- This part carries the head of a floor pedestal and sets its height.
- Datum: the underside of the head, a 3 mm steel plate with an 11.5 mm centre hole, to be joined permanently and square.
- Two thin M16 nuts, 8 mm high each, run on it. The lower one rests on a tube whose top is 21.5 mm below the datum at the lowest setting.
- The tube has a 16.2 mm guide bore, 30 mm long from its top. Its floor is 101.5 mm below the datum at the lowest setting.
- Travel: 50 mm upward, with at least 16 mm still guided.
- Floor beams lie on the plate, their ends 15 mm from the axis. Threaded collars under the plate begin 20.5 mm from the axis.
- 22.5 kN axial proof load; panel corners also press off centre.
- Indoors. 400,000 a year.

Length comes from the two ends of the travel. At 100 mm below the plate, the stud clears the tube's floor by 1.5 mm when lowest and still has 28.5 mm in the guide when raised 50 mm.

It is cold headed from C10C steel, which welds well, and its M16 thread is rolled. The thread's 157 mm² sees 143 MPa at 22.5 kN.

A collar 28 mm across and 3 mm thick backs the plate to within 1 mm of the beams' ends, so the plate bends over a short lever. It stays clear of the threaded collars.

An 11 mm spigot centres the plate. It fills the plate's thickness and ends in a 1.5 mm crown, with a weld round its end. The thread stops 2 mm short of the collar, so no undercut is needed. A 1.5 mm point leads the stud into the nuts and the guide.

CAD program (CadQuery, mm):

```python
"""Stud."""

import math

import cadquery as cq

STUD_D = 16
STUD_L = 100
STUD_POINT = 1.5
COLLAR_D, COLLAR_H = 28, 3  # backs the head plate out to the stringers' ends
SPIGOT_D, SPIGOT_CROWN = 11, 1.5
HEAD_T = 3

r, spigot = STUD_D / 2, SPIGOT_D / 2
top = HEAD_T + SPIGOT_CROWN
crown_r = (spigot**2 + SPIGOT_CROWN**2) / (2 * SPIGOT_CROWN)
half = math.asin(spigot / crown_r) / 2  # angle from the axis to the middle of the crown's arc

result = (
    cq.Workplane("XZ")
    .moveTo(0, -STUD_L)
    .lineTo(r - STUD_POINT, -STUD_L)
    .lineTo(r, STUD_POINT - STUD_L)
    .lineTo(r, -COLLAR_H)
    .lineTo(COLLAR_D / 2, -COLLAR_H)
    .lineTo(COLLAR_D / 2, 0)
    .lineTo(spigot, 0)
    .lineTo(spigot, HEAD_T)
    .threePointArc(
        (crown_r * math.sin(half), top - crown_r * (1 - math.cos(half))),
        (0, top),
    )
    .close()
    .revolve(360, (0, 0, 0), (0, 1, 0))
)
```
